Design the shelf that carries a retractable camera turret in the nose of a small aircraft. Take the turret's vertical axis as datum, with x aft.

The shelf spans between two 3 mm frames, whose facing sides lie at x -49 and +47; each has two slots for tabs 16 mm wide, 22 mm either side of centre. The flanks leave 45 mm each side at the front frame, and 60 mm from x 10 aft. Four rubber mounts with M3 threads stand on it at (-27, ±17) and (17, ±29). Two guide housings, 11 mm in diameter, pass through at (0, ±27), and a 4 mm lead screw at (34, 31); all three sway on the rubber. The camera's wires pass down the middle. The turret weighs 0.5 kg, and touchdown multiplies that by 10.8. We need 100 a year.

Everything here lies in one plane, so a laser-cut plate of 3 mm plywood does it, tabbed through both frames and bonded.

One slot, 70 × 16 mm, takes both guide housings and the wires between them. It leaves 2.5 mm round each housing, so the turret can move on its rubber mounts without touching. The lead screw has a 12 mm hole for the same reason.

That slot is the weak section: about 35 mm of wood is left across the plate. Touchdown gives 0.5 × 9.81 × 10.8 = 53 N. Even if all of it acted at mid-span, 53 × 96 / 4 = 1,270 N mm gives 24 MPa, which birch plywood bears along its face grain. Across the grain, 3 mm three-ply bears only about 10 MPa, so the plate must be cut with its face grain running fore and aft.

The sides taper from 55 to 40 mm toward the front, to follow the narrowing nose. The four mounts have plain 3.4 mm holes for M3 screws from below.

The model, in FreeCAD:

```python
"""Turret deck."""

import FreeCAD as App
import Part
from FreeCAD import Vector

SIDES = (1, -1)  # right, left
PLY = 3
NOSE_X = 72
BAY_X = 171
TAB = 16
TAB_Y = 22
BALL_AT = (124, 0, 52)
GUIDE_Y = 27
LEAD_AT = (34, 31)
DAMPERS = [(x, side * y) for x, y in ((-27, 17), (17, 29)) for side in SIDES]  # the rubber mounts

front, back = NOSE_X + PLY - BALL_AT[0], BAY_X - BALL_AT[0]
outline = [(front, -40), (10, -55), (back, -55), (back, 55), (10, 55), (front, 40)]
points = [Vector(x, y, 0) for x, y in outline]
plate = Part.Face(Part.makePolygon(points + points[:1])).extrude(Vector(0, 0, PLY))
tabs = [
    Part.makeBox(back - front + 2 * PLY, TAB, PLY, Vector(front - PLY, side * TAB_Y - TAB / 2, 0))
    for side in SIDES
]
plate = plate.multiFuse(tabs).removeSplitter()

r = 8
slot = Part.Wire([
    Part.LineSegment(Vector(r, -GUIDE_Y, 0), Vector(r, GUIDE_Y, 0)).toShape(),
    Part.Arc(Vector(r, GUIDE_Y, 0), Vector(0, GUIDE_Y + r, 0), Vector(-r, GUIDE_Y, 0)).toShape(),
    Part.LineSegment(Vector(-r, GUIDE_Y, 0), Vector(-r, -GUIDE_Y, 0)).toShape(),
    Part.Arc(Vector(-r, -GUIDE_Y, 0), Vector(0, -GUIDE_Y - r, 0), Vector(r, -GUIDE_Y, 0)).toShape(),
])
plate = plate.cut(Part.Face(slot).extrude(Vector(0, 0, PLY)))
plate = plate.cut(Part.makeCylinder(6, PLY, Vector(*LEAD_AT, 0)))
for x, y in DAMPERS:
    plate = plate.cut(Part.makeCylinder(1.7, PLY, Vector(x, y, 0)))

result = plate
Part.show(result)
```
